- Finishes and stiffens the edge of a folded massage wrap's upper layer, which hands slide past at both ends.
- Datum: start of the wrap's fold at the wrist end, on the outer face; x negative toward the thumb's side, which a sewn-in wall closes, y toward the fingertips.
- The wrap's edge runs through (0, 0), (−106, 0), (−136, 92), (−117, 98), (−84, 75), (−79, 136) and (0, 136). Its corners from the second to the sixth are rounded to 11, 10, 10, 12 and 10 mm.
- At x = 0 the cloth turns down round a fold of 10 mm outside radius, through 180°.
- It is sewn on. Air bladders are welded beneath, with edges 6 mm inside both ends, and no stitch may pierce them.
- 30,000 a year.

Straight tape would pucker at the five rounded corners, and most of all in the notch beside the thumb. I cut the binding to the wrap's own outline instead, in one piece on a steel-rule die, so it lies flat and the operator only follows the edge.

It is 4.5 mm wide. With the bladders starting 6 mm in, every stitch stays at least 1.5 mm clear of them.

The ends of the wrap's mouths wear most at the fold, where the hand enters. Two arms therefore run on past x = 0 and are laid round the fold for 150°, on its 10 mm radius. The cloth is 1 mm thick throughout.

The model, in CadQuery:

```python
"""Wrap binding."""

import cadquery as cq

CLOTH = 1
WRAP_L = 136
WRAP_R = 9
WRAP_EDGE = [(-106, 0, 11), (-136, 92, 10), (-117, 98, 10), (-84, 75, 12), (-79, WRAP_L, 10)]  # corners and their radii
BINDING_W, BINDING_TURN = 4.5, 150  # the binding runs on round the fold at both mouths


def outline(end=0.0):
    """The wrap's rounded outline laid flat, running so far past the fold's beginning."""
    corners = [(end, 0), *[(x, y) for x, y, _ in WRAP_EDGE], (end, WRAP_L)]
    wire = cq.Wire.makePolygon([cq.Vector(x, y, 0) for x, y in corners], close=True)
    for x, y, radius in WRAP_EDGE:
        corner = cq.Workplane(obj=wire).vertices(cq.selectors.NearestToPointSelector((x, y, 0)))
        wire = wire.fillet2D(radius, corner.vals())
    return cq.Workplane("XY").add(wire).toPending()


# the opening inside the binding reaches just to the fold's beginning
opening = outline(BINDING_W).offset2D(-BINDING_W).extrude(CLOTH)
flat = outline().extrude(CLOTH).cut(opening)

arms = (
    cq.Workplane("YZ")
    .pushPoints([(0, 0), (WRAP_L - BINDING_W, 0)])
    .rect(BINDING_W, CLOTH, centered=False)
    .revolve(BINDING_TURN, (0, -WRAP_R - CLOTH, 0), (1, -WRAP_R - CLOTH, 0))
)

result = flat.union(arms)
```
